A robot's lift-off hood, welded from 1 mm steel, lacks its rear right corner, which also has to show a status light. In mm from the floor under the tower (x right, y forward, z up), the upper face runs through (171, -261, 456), (208, -223, 456), (234, -211, 432), (234, -223, 412), (189, -278, 398) and (167, -278, 435), and the lower face from the edge between the fourth and fifth of these down to (233, -191, 351) and (189, -252, 351). The fixed side panel at x = 234 must not touch it, the other neighbours are welded to it, and behind the lower face goes a 3 mm diffuser with a 46 x 22 mm LED holder; 12 hoods are made a year.

The two faces meet in one straight edge, from (234, -223, 412) to (189, -278, 398), so one blank of 1 mm DC01 with a single 42 degree fold makes the corner. Two separate facets would put a ground weld on the ridge that everyone sees.

Edges next to other hood pieces get half of a 0.2 mm root gap, for TIG welding. The edges beside the fixed side panel are cut back by about 2 mm more. The hood can then be lifted off, and no load passes into the lower shell.

The light's window takes the shape of the lower face, with 1.5 mm corners. It is set in by about 8 mm from the fold and the welded edges. Beside the side panel, where the edge is cut back, only 4.4 mm of metal is left. The strip left round it is where the diffuser is bonded, clear of the seams, and its narrow side sets how far the diffuser can lap the metal there. Powder coating follows once the whole hood is welded.

CAD program (FreeCAD, mm):

```python
"""Right haunch."""

import math
import FreeCAD as App
import Part
from FreeCAD import Vector

WAIST_Z, SHOULDER_Z, DECK_Z = 256, 432, 456
SIDE_X, DECK_X = 234, 208
DECK_REAR_Y, REAR_Y, BACK_Y = -261, -278, -252
BAND_TOP_Z, RIDGE_Z, BACK_Z = 435, 398, 228
LIDAR_Z, SLOT_H = 340, 22
ROOF_Z = LIDAR_Z + SLOT_H / 2
RIDGE = (189, REAR_Y, RIDGE_Z)
NOTCH = (SIDE_X, -162, 302)
BACK_CORNER = (139, BACK_Y, BACK_Z)
HAUNCH_TOP = ((171, DECK_REAR_Y, DECK_Z), (DECK_X, -223, DECK_Z))
SKIN, SEAM = 1, 0.2  # sheet thickness and root gap of the welded seams
SHUT_GAP = 2  # the hood stands this far clear of the lower shell, so that it bears on the tower deck alone
WINDOW_INSET = 8


def through(a, b, c):
    """The plane through three corners, as a point and a normal facing away from the middle of the body."""
    a, b, c = Vector(*a), Vector(*b), Vector(*c)
    normal = (b - a).cross(c - a).normalize()
    return a, normal * math.copysign(1, normal.dot(a - Vector(0, 0, WAIST_Z)))


def lengthwise(a, b):
    return through((a[0], 0, a[1]), (b[0], 0, b[1]), (a[0], 1, a[1]))


def crosswise(a, b):
    return through((0, *a), (0, *b), (1, *a))


FACETS = {
    "deck": (Vector(0, 0, DECK_Z), Vector(0, 0, 1)),
    "roof": (Vector(0, 0, ROOF_Z), Vector(0, 0, -1)),
    "shoulder": lengthwise((DECK_X, DECK_Z), (SIDE_X, SHOULDER_Z)),
    "side": lengthwise((SIDE_X, SHOULDER_Z), (SIDE_X, WAIST_Z)),
    "shut_line": (Vector(SIDE_X - SKIN, 0, 0), Vector(1, 0, 0)),  # the hood lifts off inside the side panels
    "chamfer": crosswise((DECK_REAR_Y, DECK_Z), (REAR_Y, BAND_TOP_Z)),
    "band": crosswise((REAR_Y, BAND_TOP_Z), (REAR_Y, RIDGE_Z)),
    "tuck": crosswise((REAR_Y, RIDGE_Z), (BACK_Y, ROOF_Z)),
    "haunch": through(RIDGE, *HAUNCH_TOP),
    "tail": through(RIDGE, BACK_CORNER, NOTCH),
}


def meet(*planes):
    """The point in which three planes meet."""
    a, b, c = [normal for point, normal in planes]
    p, q, r = [normal.dot(point) for point, normal in planes]
    return (b.cross(c) * p + c.cross(a) * q + a.cross(b) * r) * (1 / a.dot(b.cross(c)))


def facet(name, neighbours, fold="", gap=SEAM / 2, loose=""):
    """The outer corners of a facet, bounded by its neighbours in turn. At a fold it stops where the bend begins; at a seam it stops where the inner edges meet."""
    plane, ring = FACETS[name], neighbours.split()
    normal = plane[1]
    sharp = [meet(plane, FACETS[ring[k - 1]], FACETS[ring[k]]) for k in range(len(ring))]
    sides = list(zip(sharp, sharp[1:] + sharp[:1]))
    sense = math.copysign(1, sum(a.cross(b).dot(normal) for a, b in sides))
    edges = []
    for (a, b), other in zip(sides, ring):
        inward, beside = normal.cross(b - a).normalize() * sense, FACETS[other][1]
        mitre = SKIN * math.tan(normal.getAngle(beside) / 2)
        if other == fold:
            inset = 2 * mitre  # the outer radius of the bend is twice the sheet thickness
        else:
            inset = SHUT_GAP if other == loose else gap
            if inward.dot(beside) < 0:
                inset += mitre
        edges.append((a + inward * inset, inward))
    return [meet(plane, edges[k - 1], edges[k]) for k in range(len(ring))]


def flat(corners):
    return Part.Face(Part.makePolygon(corners + corners[:1]))


def bend(first, second, n, m):
    """The bend between two sheets with the normals n and m, at an inner radius of SKIN. The first two corners of each sheet lie on the bend."""
    along = n.cross(m).normalize()
    spans = [sorted(p.dot(along) for p in corners[:2]) for corners in (first, second)]
    lo, hi = max(s[0] for s in spans), min(s[1] for s in spans)
    a, b = [first[0] + along * (u - first[0].dot(along)) for u in (lo, hi)]
    profile = flat([a, b, b - n * SKIN, a - n * SKIN])
    return profile.revolve(a - n * (2 * SKIN), along, math.degrees(n.getAngle(m)))


def light_window(name, neighbours):
    """A cutter with rounded corners that reaches 2 * SKIN to either side of the facet."""
    normal = FACETS[name][1]
    window = flat(facet(name, neighbours, gap=WINDOW_INSET))
    window = window.translated(normal * (-2 * SKIN)).extrude(normal * (4 * SKIN))
    corners = [e for e in window.Edges if abs(e.Length - 4 * SKIN) < 1e-5]
    return window.makeFillet(1.5, corners)


def make_right_haunch():
    n, m = FACETS["haunch"][1], FACETS["tail"][1]
    upper = facet("haunch", "tail band chamfer deck shoulder side", fold="tail", loose="side")
    lower = facet("tail", "haunch shut_line roof tuck", fold="haunch", loose="shut_line")
    haunch = flat(upper).extrude(n * -SKIN)
    tail = flat(lower).extrude(m * -SKIN)
    sheet = haunch.multiFuse([bend(upper, lower, n, m), tail]).removeSplitter()
    return sheet.cut(light_window("tail", "haunch side roof tuck"))


result = make_right_haunch()
Part.show(result)
```
